A small vane tells a slotted optical sensor that an axis is home. The same vane must serve two axes of one machine. Datum: midway between two M3 threads, 8 mm apart along the travel, on a flat face.

- The sensor's slot is 5 mm wide. Its middle lies 13 mm to one side of the datum, and it opens toward the plane of the flat face.
- Axis A: the slot starts 10 mm behind the face and ends at 19.
- Axis B: it starts 7 mm behind the face and ends at 16.
- The part that carries the vane ends 4.5 mm (A) or 5 mm (B) from the datum, on the sensor's side.
- At home the beam is 6 mm from the datum along the travel, on opposite sides for A and B. It must be broken 2 mm before home and stay broken to the stop, 1.5 mm beyond.
- No load but its own weight; some ethanol vapour.
- 600 a year, two per machine.

An opaque edge in the right place is all that is asked, so this is an L of 1 mm stainless 304, laser cut, bent once and tumbled to take off the burrs. Ethanol vapour doesn't harm it, and it needs no coating.

The blade reaches 15 mm behind the mounting face. That puts it 5 mm into the slot on axis A and 8 mm on axis B, where it still stops 1 mm short of the slot's floor. It stands 13 mm from the screws, in the middle of the 5 mm slot with 2 mm free on each side.

Along the travel the vane is 16 mm long, 8 each way from the datum. With the beam at 6 mm, the edge breaks it 2 mm before home. Because both ends are alike, it works for either side, and one part does for both axes. The bend's inside radius equals the sheet's thickness.

The part in build123d (millimetres):

```python
"""Flag."""

from build123d import *

SIDES = (-1, 1)
CLEAR = {3: 3.4, 4: 4.5, 5: 5.5}
SHEET_T = 1
WING_H = 16
FLAG_REACH = 13
FLAG_BLADE = 15
FLAG_HOLES = [(0, s * 4) for s in SIDES]


def at(points, z=0, on=Location()):
    return [on * Pos(x, y, z) for x, y in points]


def under(points, z=0, on=Location()):
    return [place * FLIP for place in at(points, z, on)]


FLIP = Rot(180, 0, 0)
HIGH = (Align.CENTER, Align.CENTER, Align.MAX)
CUT = Mode.SUBTRACT


def block(x, y, z, mode=Mode.ADD):
    """A box; each size is a pair of limits, or a width about the middle."""
    spans = [s if isinstance(s, tuple) else (-s / 2, s / 2) for s in (x, y, z)]
    with Locations(tuple(sum(s) / 2 for s in spans)):
        Box(*(abs(b - a) for a, b in spans), mode=mode)


def bore(places, d, depth, mode=CUT):
    with Locations(*places):
        Cylinder(d / 2, depth, align=HIGH, mode=mode)


tail = 0

edge, span = FLAG_REACH + SHEET_T / 2, (-WING_H / 2, WING_H / 2 + tail)
with BuildPart() as flag:
    block((-4.5, edge), span, (-FLAG_BLADE, SHEET_T))
    block((-4.5, edge - SHEET_T), span, (-FLAG_BLADE, 0), CUT)
    fillet(flag.edges().filter_by(Axis.Y).sort_by_distance((edge - SHEET_T, 0, 0))[0], SHEET_T)
    fillet(flag.edges().filter_by(Axis.Y).sort_by_distance((edge, 0, SHEET_T))[0], 2 * SHEET_T)
    bore(under(FLAG_HOLES), CLEAR[3], SHEET_T)

result = flag.part
```
